Fitters read the name and data of an overload clutch on its rim, and this plate carries them. The rim is a ground steel cylinder of 395 mm diameter and 20 mm height, with 1 mm chamfers at both edges, and turns with the table. A grease inlet takes up 10 mm on the far side. The plate may not bring the overall diameter above 440 mm, must stay on without holes in the hardened rim, and meets grease, wiping and light dust indoors; 200 a year.

With no holes allowed in the rim, the plate has to be bonded, and a bond lasts best when the plate doesn't pull against it. So I use soft 1050-H14 aluminium, only 0.5 mm thick, laser-cut and rolled to the rim's 395 mm before it goes on.

It is 16 mm high, which fits the 18 mm between the chamfers with 1 mm to spare on each side, so no edge stands out to be caught. Its 200 mm length wraps 58 degrees of the rim and gives room for a single long line of text. A blank plate would tell the fitter nothing, so the line reads TORQUE LIMITER 320-1070 N m: the clutch's name, and the torques between which it can be set to let go. With capitals about 6 mm high the line is about 188 mm long, which leaves some 6 mm free at each end. It is engraved 0.1 mm deep while the plate is still flat, with 0.4 mm of metal left under the letters.

Bare aluminium doesn't rust and stands up to grease and wiping. The plate stands only 0.5 mm off the rim.

The model, in CadQuery:

```python
"""Legend plate."""

import math
import cadquery as cq

FLANGE_D = 395
LEGEND_L = 200
LEGEND_H = 16
LEGEND_T = 0.5
LEGEND_ARC = math.degrees(2 * LEGEND_L / (FLANGE_D + LEGEND_T))
LEGEND_TEXT = "TORQUE LIMITER 320-1070 N m"
LETTER_H = 6
LETTER_SIZE = LETTER_H / 0.7  # capitals stand about 0.7 of the font size
LETTER_PITCH = 7
LETTER_DEPTH = 0.1

# half section: x is the radius, y the height
plate = (
    cq.Workplane("XZ")
    .moveTo(FLANGE_D / 2, -LEGEND_H / 2)
    .rect(LEGEND_T, LEGEND_H, centered=False)
    .revolve(LEGEND_ARC, (0, 0, 0), (0, 1, 0))
)

# engraved flat, before rolling; here each letter is cut into the curve, to full depth at its middle
for k, letter in enumerate(LEGEND_TEXT):
    if letter != " ":
        along = LEGEND_L / 2 + (k - (len(LEGEND_TEXT) - 1) / 2) * LETTER_PITCH
        cutter = (
            cq.Workplane("YZ", origin=(FLANGE_D / 2 + LEGEND_T - LETTER_DEPTH, 0, -LETTER_H / 2))
            .text(letter, LETTER_SIZE, LEGEND_T, valign="bottom")
            .rotate((0, 0, 0), (0, 0, 1), LEGEND_ARC * along / LEGEND_L)
        )
        plate = plate.cut(cutter)

result = plate
```
